The toy ant needs a pair of toothed jaws at the front of its head. They don't move, but children will pick at them, so they should give and not snap, and the toy's constant shaking must not loosen them.

Positions are from the tail (x), the centre line (y) and the seam of the head (z). The lower shell has a pin of 1.2 dia at x = 74.2, y = 0. Two bosses clamp whatever sits on it between z = -1 and z = 0. The pocket there is 3.5 dia round the pin and runs out to both sides 1.9 wide. From (74.2, ±2.9) to (76.7, ±4.5) a notch 1.6 wide and 1 deep leads out of the head on each side. The head ends at x = 78.4, and the jaws may reach x = 90. 200,000 pairs are needed a year.

Two loose jaws would need two fixings in a very small head, so both sit on one bridge, 1 mm thick, with an eye in the middle. The eye is bored 1.15 mm and presses onto the pin with 0.05 mm of grip; the bosses then clamp it, since polypropylene's grip on the pin fades with time. A plain eye, 1 mm thick in the gap of 1 mm, wouldn't surely be clamped: mouldings scatter by 0.1 mm, so it could lie up to 0.2 mm slack. The bridge is therefore thinned from above to 0.7 mm, out to 2 mm from the pin's axis, and the eye has three pointed pips on that face, 0.6 mm high and 0.6 mm wide at the foot, 1.2 mm from the axis, for the upper boss to crush. With eye and gap each up to 0.1 mm off, the room over the eye is 0.1 to 0.5 mm, so the pips always reach the boss and have room to flatten. The tool that pushes the eye onto the pin is hollowed over the pips, so that they are still whole when the boss meets them. The stems lie in the side notches, which stops the pair from turning.

Polypropylene bends under a finger where a stiffer plastic would snap. It bonds poorly, but here nothing relies on glue.

Outside the head each jaw widens to a leaf about 2.5 mm wide and 1.5 thick, then curves inward to a tip of 0.6 mm at x = 82.9. Five notches, 0.5 mm square and turned 25 degrees, make the teeth on the inner edge. They run straight through the thickness, so a plain two-plate mould, parted on the middle plane, releases the whole piece. It is fed at the back of the eye, where the head hides the gate.

The model, in CadQuery:

```python
"""Mandibles. Here z = 0 is their middle plane, which lies 0.5 under the seam of the head."""

import math
import cadquery as cq

PRESS = 0.05  # by which the eye is tight on its pin
JAW_T = 1.0
JAW_PIN_X = 74.2
JAW_PIN_D = 1.2
JAW_EYE_D = 3.2
JAW_EYE_T, JAW_THIN_R = 0.7, 2.0  # the bridge is thinned round the pin, to leave room for the pips
PIPS, PIP_R, PIP_D, PIP_H = 3, 1.2, 0.6, 0.6  # the upper boss crushes them, so that the eye can't lie slack; PIP_R is from the pin's axis
JAW_BAR = 1.6
JAW = [(JAW_PIN_X, 2.9, 0, 1.1, 0, 0.94), (76.7, 4.5, 0, 1.2, 0.3, JAW_T), (79.2, 4.3, 0, 2.7, 1.4, 1.6), (81.6, 3.1, 0, 2.1, 1.2, 1.3), (82.9, 1.9, 0, 0.6, 0, 0.6)]
TEETH_FROM, TEETH_TO, TEETH, TOOTH_GAP, TOOTH_TURN = (79.2, 2.95), (82.0, 1.95), 5, 0.5, 25


def course(stations):
    """The straights and bends of a limb in turn, each as a list of (point, direction, width, thickness)."""
    rows = [(*s[:4], s[5] if len(s) > 5 else s[3]) for s in stations]
    mix = lambda a, b, t: tuple(u + (v - u) * t for u, v in zip(a, b))
    spot = lambda a, b, t: (cq.Vector(mix(a, b, t)[:3]), (cq.Vector(b[:3]) - cq.Vector(a[:3])).normalized(), *mix(a, b, t)[3:])
    stretches, start = [], rows[0]
    for before, corner, after, station in zip(rows, rows[1:], rows[2:], stations[1:]):
        a, b = (mix(corner, end, station[4] / math.dist(corner[:3], end[:3])) for end in (before, after))
        stretches.append([spot(start, a, 0), spot(start, a, 1)])
        stretches.append([spot(mix(a, corner, k / 6), mix(corner, b, k / 6), k / 6) for k in range(7)])
        start = b
    return [*stretches, [spot(start, rows[-1], 0), spot(start, rows[-1], 1)]]


def strand(stretches, up=(0, 0, 1)):
    """A limb lofted through round or oval sections along its course."""
    def oval(point, way, width, thick):
        across = way.cross(cq.Vector(up)).normalized()
        ring = [point + across * (width / 2 * math.sin(k * math.pi / 4)) + across.cross(way) * (thick / 2 * math.cos(k * math.pi / 4)) for k in range(8)]
        return cq.Wire.assembleEdges([cq.Edge.makeSpline(ring, periodic=True, parameters=list(range(9)))])

    lofts = [cq.Solid.makeLoft([oval(*spot) for spot in stretch]) for stretch in stretches]
    skin = [face for loft in lofts for face in loft.Faces() if face.geomType() != "PLANE"]
    ends = [cq.Face.makeFromWires(oval(*spot)) for spot in (stretches[0][0], stretches[-1][-1])]
    return cq.Solid.makeSolid(cq.Shell.makeShell([ends[0], *skin, ends[1]]))


def make_mandibles():
    """Two toothed jaws on one bridge, whose eye is pressed onto the lower shell's pin, and clamped between two bosses by its pips."""
    first, last = cq.Vector(*TEETH_FROM, 0), cq.Vector(*TEETH_TO, 0)
    gaps = cq.Sketch().push([first + (last - first) * (k / (TEETH - 1)) for k in range(TEETH)]).rect(TOOTH_GAP, TOOTH_GAP, TOOTH_TURN)
    jaw = cq.Workplane(obj=strand(course(JAW))).cut(cq.Workplane().placeSketch(gaps).extrude(JAW_T, both=True))

    at_pin = cq.Workplane(origin=(JAW_PIN_X, 0, 0))
    on_eye = cq.Workplane(origin=(JAW_PIN_X, 0, JAW_EYE_T - JAW_T / 2))
    pip = cq.Solid.makeCone(PIP_D / 2, 0, PIP_H)
    return (
        at_pin.slot2D(2 * JAW[0][1] + JAW_BAR, JAW_BAR, 90).extrude(JAW_T / 2, both=True)
        .union(at_pin.circle(JAW_EYE_D / 2).extrude(JAW_T / 2, both=True))
        .cut(on_eye.circle(JAW_THIN_R).extrude(JAW_T))
        .union(on_eye.polarArray(PIP_R, 0, 360, PIPS).eachpoint(lambda loc: pip.moved(loc), True))
        .union(jaw)
        .union(jaw.mirror("XZ"))
        .cut(at_pin.circle((JAW_PIN_D - PRESS) / 2).extrude(JAW_T, both=True))
    )


result = make_mandibles()
```
